An elbow housing hangs from two parallel links by a pair of side pieces, and I need one design for both. Datum is the upper pin. The lower pin is 200 mm straight below. Both are 25 mm, with 32 mm end washers outside and 60 mm shims inside, and they clamp the pair together across a 100 mm gap. The housing is a 120 mm wide S355 tube with 7.5 mm corner radii, whose flat back lies 40 mm ahead of both pins. It reaches from 246 mm below the upper pin to 24 mm above it. A load held to one side puts 15 kN up or down on one upper pin hole. With the load straight out, 6.5 kN pushes each lower hole away from the mast. Eighty a year.

A flat plate does this job. I laser-cut it from 20 mm S355, which welds to the housing. The pin then bears with 15,000 / (25 × 20) = 30 MPa.

The plate runs from the housing's back face to 30 mm behind the pins, which just supports the full 60 mm shim. Above and below the pins it extends 34 mm. One plate spans both pins, so their 200 mm spacing does not depend on two separate welds.

With 100 mm between the pair, each plate covers 50 to 70 mm from the middle, across the housing's edge at 60. Its inner side meets the flat wall, and its outer side faces the corner radius, which forms a ready groove for the weld.

The pin holes are reamed through both plates once they are welded on. A 0.5 mm chamfer on one face leads the pin in.

CAD program (build123d, mm):

```python
"""Cheek."""

from build123d import *

LEAD_IN = 0.5
PIN_BORE = 25
LINK_DROP = 200
BAR_T = 20
ELBOW_OUT = 140
HOUSING_L = 160
HOUSING_W = 120
CHEEK_BACK, CHEEK_END = 30, 34
HOUSING_BACK = HOUSING_L - HOUSING_W / 2
CHEEK_FRONT = ELBOW_OUT - HOUSING_BACK


def outline(corners):
    """A face through (x, y, corner radius) points."""
    with BuildSketch() as face:
        Polygon(*[c[:2] for c in corners], align=None)
        for x, y, radius in corners:
            if radius:
                fillet(face.vertices().sort_by_distance((x, y, 0))[0], radius)
    return face.sketch


with BuildPart() as cheek:
    extrude(outline([(-CHEEK_BACK, -LINK_DROP - CHEEK_END, 6), (CHEEK_FRONT, -LINK_DROP - CHEEK_END, 0), (CHEEK_FRONT, CHEEK_END, 0), (-CHEEK_BACK, CHEEK_END, 6)]), amount=BAR_T)
    with Locations((0, 0), (0, -LINK_DROP)):
        Hole(PIN_BORE / 2)
    chamfer(cheek.faces().sort_by(Axis.Z)[-1].inner_wires().edges(), LEAD_IN)

result = cheek.part
```
